When a heat press's holding magnet lets go, its hand lever must rise by itself. This spring lifts it. Positions are from the lever's pivot axis, seen from the side.

- A 13.95 mm shaft runs along the axis, with 91.4 mm free between two bosses.
- Fixed reaction bar: 12.7 mm diameter, 48.9 mm behind and 92.7 mm below the axis.
- The lever's tube, 19.05 mm in diameter, circles the axis at 98 mm. With the press open it stands 58.8° above forward horizontal; closing swings it 85° down.
- The lever's weight takes 2.3 Nm when closed. Exceed that by at least 1 Nm, but stay under 4.5 Nm to spare the user's arm.
- Still push lightly when open, so that nothing rattles.
- 80,000 cycles, 2,000 springs a year.

A torsion spring round the shaft uses space that is already there. I take 3.5 mm spring wire on a 20 mm mean diameter, with just over 14 turns. The legs count as about one turn more, so the rate is 206,000 × 3.5⁴ / (64 × 20 × 15.2) = 1,590 Nmm per radian.

Fitted with 45° of preload, it gives 1.25 Nm open. Closing adds 85° and brings it to 3.6 Nm, 1.3 Nm above the lever's weight. The wire's bending stress is then 32 × 3,600 / (π × 3.5³) = 855 MPa before the curvature factor, which spring wire of this size can take.

At a 6 mm pitch the coil is 88 mm long over the wire and fits between the bosses. Its 16.5 mm bore leaves room to tighten on the shaft. The straight legs lie against the front of the bar and under the tube, and run 8 mm past each so they can slide. The wire is coiled, then phosphated. The model shows the spring fitted, with the press open. Coil it with the lever's leg 45° higher, at 91° above forward horizontal instead of 46°; coiled as drawn, it would have no preload and give only 2.4 Nm closed, barely the lever's weight.

The model, in FreeCAD:

```python
"""Lever spring, drawn as fitted with the press open, so already wound up by 45 degrees.

The origin is on the lever's pivot axis, midway along the coil; x points forward and y up.
"""

import FreeCAD as App
import Part
from FreeCAD import Vector
from math import acos, asin, atan2, cos, degrees, radians, sin

ARM_PIVOT = (0, 192)
LEVER_PIVOT = (20, 290)
OPEN = 38
TOGGLE = 4.5  # degrees that the lever's crank and its link stay short of a straight line, with the press closed
CRANK = 98
TUBE_D = 19.05
WIRE_D = 3.5
COIL_R = 10
COIL_PITCH = 6
COILS = 14
HEEL = -10
LINK_PIN = (193, 4)
STOP_D = 12.7
BUFFER_D = 19
STOP = (HEEL - BUFFER_D / 2, 22)


def turned(place, angle):
    x, y = place
    a = radians(angle)
    return Vector(x * cos(a) - y * sin(a), x * sin(a) + y * cos(a), 0)


def toggle_line(arm_angle):
    """From the lever's pivot to the arm's link pin."""
    return Vector(*ARM_PIVOT) + turned(LINK_PIN, arm_angle) - Vector(*LEVER_PIVOT)


def crank_angle(arm_angle):
    """Slope of the line from the lever's pivot to its link pin."""
    span = toggle_line(arm_angle)
    cosine = (CRANK**2 + span.Length**2 - LINK**2) / (2 * CRANK * span.Length)
    return degrees(atan2(span.y, span.x) + acos(cosine))


LINK = toggle_line(0).Length / cos(radians(TOGGLE / 2)) - CRANK
CRANK_PIN = Vector(*LEVER_PIVOT) + turned((CRANK, 0), crank_angle(OPEN))
STOP_BAR = Vector(*ARM_PIVOT) + turned(STOP, OPEN)


def spring_leg(bar, bar_d, side):
    """Slope and length of a leg of the lever spring, from the coil to 8 past the bar that it lies on."""
    reach = (bar - Vector(*LEVER_PIVOT)) * side
    slant = asin((COIL_R + (WIRE_D + bar_d) / 2) / reach.Length)
    return degrees(atan2(reach.y, reach.x) - side * slant), reach.Length * cos(slant) + 8


def lever_spring_run():
    """From the tip on the stop bar, round the lever's shaft, to the tip under the lever's tube."""
    slope_in, leg_in = spring_leg(STOP_BAR, STOP_D, -1)
    slope_out, leg_out = spring_leg(CRANK_PIN, TUBE_D, 1)
    height = (COILS + (slope_in - slope_out) / 360) * COIL_PITCH
    helix = Part.makeHelix(COIL_PITCH, height, COIL_R, 0, True)
    helix.Placement = App.Placement(Vector(0, 0, -height / 2), App.Rotation(Vector(0, 0, 1), slope_in + 90))
    coil = helix.Edges[0]
    start = coil.valueAt(coil.FirstParameter)
    end = coil.valueAt(coil.LastParameter)
    tip_in = start - turned((leg_in, 0), slope_in)
    tip_out = end + turned((leg_out, 0), slope_out)
    return Part.Wire([Part.makeLine(tip_in, start), coil, Part.makeLine(end, tip_out)])


run = lever_spring_run()
leg = run.Edges[0]
section = Part.Wire(Part.makeCircle(WIRE_D / 2, leg.valueAt(0), leg.tangentAt(0)))
# carries the lever's weight, so that it lifts off the magnet at any pressure
spring = run.makePipeShell([section], True, False)

result = spring
Part.show(result)
```
